A robot's upper arm ends in a rotary drive that twists everything below it, and this piece hangs the elbow from that drive. From the elbow's centre (x along its axis, z up the arm), the twist drive's 50 mm output faces down at z = 120, with a 24 mm pilot and eight M4 threads on a 38 circle; the elbow drive's output faces +x at x = 37, with a 20 mm pilot and six M4 threads on a 32 circle. Forearm, hand and load weigh 66 N and put up to 17 N m on the elbow in any direction, and the elbow drive peaks at 37 N m about its axis. Three leads, 8 mm wide side by side, come down the twist axis and enter the elbow from outside; cover screws (M3) come in along y at x = 42, y = ±21, z = 48 and 102. Four a year.

Two flat faces at a right angle are all that's needed, so it is an L, milled from solid 6061-T6 in four set-ups: one along z for the foot, one along x for the leg, and one from each edge for the cover screws' threads. One piece keeps the two axes square without a bolted corner.

Foot and leg are 10 mm thick. The foot is round, 50 mm like the output it sits on. The leg is 42 mm wide, which puts its edges where the cover screws need their threads, and ends in a round eye at the elbow.

A slot of 14 by 34 mm lets the leads through to the outside. It also makes the weakest section, two strips of 14 by 10 mm. With the arm held level and the elbow's axis upright, (17 + 66 x 0.096) N m over 28 x 10² / 6 = 467 mm³ gives 50 MPa. The alloy yields at about 275, and the rest of the margin keeps the arm stiff.

CAD program (build123d, mm):

```python
"""Elbow bracket."""

import math
from types import SimpleNamespace as Sizes
from build123d import *

UPPER_ARM = 275
SMALL = dict(case_m=3, out_m=4, bearing=(17, 26, 5), bore=13, tube=12, stator=50, rim=1.6, coil=4, air=35, rotor=26,
             brake=(46, 12), board=6.5, cap=(4, 1.5), spigot=30, posts=40, lead=20.5, rear_n=6, tail=(15, 21, 4))
DRIVE = {
    17: Sizes(**SMALL, od=62, gear=27, flange=12, out=42, case_pcd=56, case_n=8, out_pcd=32, out_n=6, pilot=20, stack=8, rear_pcd=56, rear_m=3, ratio=120),
    20: Sizes(**SMALL, od=70, gear=40, flange=32, out=50, case_pcd=62, case_n=12, out_pcd=38, out_n=8, pilot=24, stack=14, rear_pcd=61, rear_m=4, ratio=160),
    40: Sizes(od=126, gear=52, flange=20, out=100, case_pcd=117, case_m=5, case_n=8, out_pcd=76, out_m=6, out_n=8, pilot=48, bearing=(25, 37, 7), bore=19,
              tube=18, stator=100, stack=15, rim=2.5, coil=6, air=75, rotor=62, brake=(90, 18), board=7, cap=(5, 2), spigot=46, posts=76, lead=34,
              rear_pcd=114, rear_m=5, rear_n=8, tail=(20, 27, 4), ratio=160)}
TAIL = Sizes(spigot=7.5, relief=0.4, lip=0.9, collar=0.8, ring=2.2, seat=10, press=0.025)  # the cable tube, its rear bearing and the joint encoder
for d in DRIVE.values():
    d.z_bearing = -d.gear - d.bearing[2]
    d.z_stack = d.z_bearing - 1 - d.coil
    d.z_brake = d.z_stack - d.stack - d.coil - 1
    d.z_board = d.z_brake - d.brake[1]
    d.z_cap = d.z_board - d.board
    d.length = sum(d.cap) - d.z_cap
    d.hub = d.bearing[0] + 2.6
    d.z_floor = d.z_cap - d.bearing[2] - 0.2
    d.z_tail = d.z_floor - TAIL.relief - TAIL.lip - d.tail[2]
    d.z_end = d.z_tail - TAIL.collar - TAIL.ring
LEG_T = 10
TWIST_TOP = -62
ELBOW_FACE = 37
ELBOW_HALF = 21
CLEAR = {2.5: 2.9, 3: 3.4, 4: 4.5, 5: 5.5, 6: 6.6, 8: 9}
PITCH = {2.5: 0.45, 3: 0.5, 4: 0.7, 5: 0.8, 6: 1, 8: 1.25, 10: 1.5, 22: 1.5}
TAP_DRILL = {2.5: 2.05, 3: 2.5, 4: 3.3, 5: 4.2, 6: 5, 8: 6.8, 10: 8.5}
PLANES = {"x": Plane.YZ, "y": Plane((0, 0, 0), (1, 0, 0), (0, -1, 0)), "z": Plane.XY}
AXES = {"x": Vector(1, 0, 0), "y": Vector(0, 1, 0), "z": Vector(0, 0, 1)}
ADD = Mode.ADD
CUT = Mode.SUBTRACT
DOWN = (Align.CENTER, Align.CENTER, Align.MAX)


def outline(corners, inset=0.0):
    """A face from corners (u, v) or (u, v, radius), drawn `inset` further in."""
    points = [Vector(c[0], c[1]) for c in corners]
    turn = math.copysign(1, sum(a.cross(b).Z for a, b in zip(points, points[1:] + points[:1])))
    arcs = []
    for k, corner in enumerate(corners):
        before, after = (points[k] - points[k - 1]).normalized(), (points[(k + 1) % len(points)] - points[k]).normalized()
        half, side = math.radians(before.get_angle(after)) / 2, math.copysign(1, before.cross(after).Z)
        toward = (after - before).normalized()
        tip = points[k] + toward * (side * turn * inset / math.cos(half))
        r = max(corner[2] - side * turn * inset, 0.5) if len(corner) > 2 and corner[2] else 0
        arcs.append((tip - before * r * math.tan(half), tip + toward * r * (1 / math.cos(half) - 1), tip + after * r * math.tan(half)))
    edges = []
    for (start, middle, end), following in zip(arcs, arcs[1:] + arcs[:1]):
        if (end - start).length > 1e-6:
            edges.append(Edge.make_three_point_arc(start, middle, end))
        if (following[0] - end).length > 1e-6:
            edges.append(Edge.make_line(end, following[0]))
    return Face(Wire(edges))


def rect(u0, u1, v0, v1, r=0):
    return [(u0, v0, r), (u1, v0, r), (u1, v1, r), (u0, v1, r)]


def both_sides(half):
    """Corners of the right half, and their mirror image."""
    return half + [(-c[0], *c[1:]) for c in reversed(half) if c[0]]


def lug(r, far, half):
    """Corners of an eye of radius r round the origin, whose flanks run tangent to (+-half, far)."""
    lean = math.atan2(half, abs(far)) - math.asin(r / math.hypot(half, far))
    tip = (r * math.tan(math.pi / 4 - lean / 2), -math.copysign(r, far), r)
    return both_sides([(half, far), tip])


def swapped(corners):
    return [(v, u, *r) for u, v, *r in corners]


def section(corners, axis, at, inset=0.0):
    """That outline across x (in y, z), y (in x, z) or z (in x, y)."""
    return Pos(AXES[axis] * at) * (PLANES[axis] * outline(corners, inset))


def prism(corners, axis, start, end, mode=ADD, inset=0.0):
    extrude(section(corners, axis, start, inset), amount=abs(end - start), dir=AXES[axis] * math.copysign(1, end - start), mode=mode)


def at(point, way=(0, 0, 1), across=None):
    """A place whose z points along `way`, and its x `across`."""
    return Location(Plane(point, x_dir=across, z_dir=way))


def circle_of(pcd, count, z=0.0, start=None, place=Location()):
    """Places on a bolt circle, half a step off the x axis unless `start` is given."""
    first = 180 / count if start is None else start
    return [place * Rot(0, 0, first + 360 * k / count) * Pos(pcd / 2, 0, z) for k in range(count)]


def drill(places, d, depth):
    """Holes from each place along its -z."""
    with Locations(*places):
        Cylinder(d / 2, depth, align=DOWN, mode=CUT)


def tap(places, m, depth):
    """Blind threads, drilled three pitches deeper."""
    drill(places, m, depth)
    drill(places, TAP_DRILL[m], depth + 3 * PITCH[m])


X, Y, Z = AXES.values()
TWIST_DRIVE = at((0, 0, TWIST_TOP - DRIVE[20].length), -Z, X)
ELBOW_DRIVE = at((ELBOW_FACE, 0, 0), X, Y)
ELBOW_TOP = UPPER_ARM + TWIST_DRIVE.position.Z


def out_screws(size, place=Location(), z=0.0):
    return circle_of(DRIVE[size].out_pcd, DRIVE[size].out_n, z, place=place)


def output_seat(size, place, t):
    """Register and screw holes for a reducer's output, in a wall t thick."""
    drill([place * Pos(0, 0, t)], DRIVE[size].pilot, t)
    drill(out_screws(size, place, t), CLEAR[DRIVE[size].out_m], t)


def on_ends(front, rear, spots):
    """Places on a front and a rear face, looking outward."""
    return {side: [at((x, y, z), Y * side) for x, z in spots] for side, y in ((-1, front), (1, rear))}


ELBOW_POSTS = on_ends(-ELBOW_HALF, ELBOW_HALF, [(ELBOW_FACE + LEG_T / 2, 48), (ELBOW_FACE + LEG_T / 2, 102)])


def both(posts):
    return posts[1] + posts[-1]


outer, eye = ELBOW_FACE + LEG_T, DRIVE[20].out / 2
with BuildPart() as bracket:
    prism(lug(ELBOW_HALF, ELBOW_TOP, ELBOW_HALF), "x", ELBOW_FACE, outer)
    prism(swapped(both_sides([(ELBOW_HALF, outer), (ELBOW_HALF, 30, 12), (eye, 14, eye), (eye, -eye, eye)])), "z", ELBOW_TOP - LEG_T, ELBOW_TOP)
    output_seat(17, ELBOW_DRIVE, LEG_T)
    output_seat(20, at((0, 0, ELBOW_TOP), -Z, X), LEG_T)
    prism(rect(-7, 7, 62, 96, 6), "x", ELBOW_FACE, outer, CUT)  # cable way
    tap(both(ELBOW_POSTS), 3, 7)

result = bracket.part
```
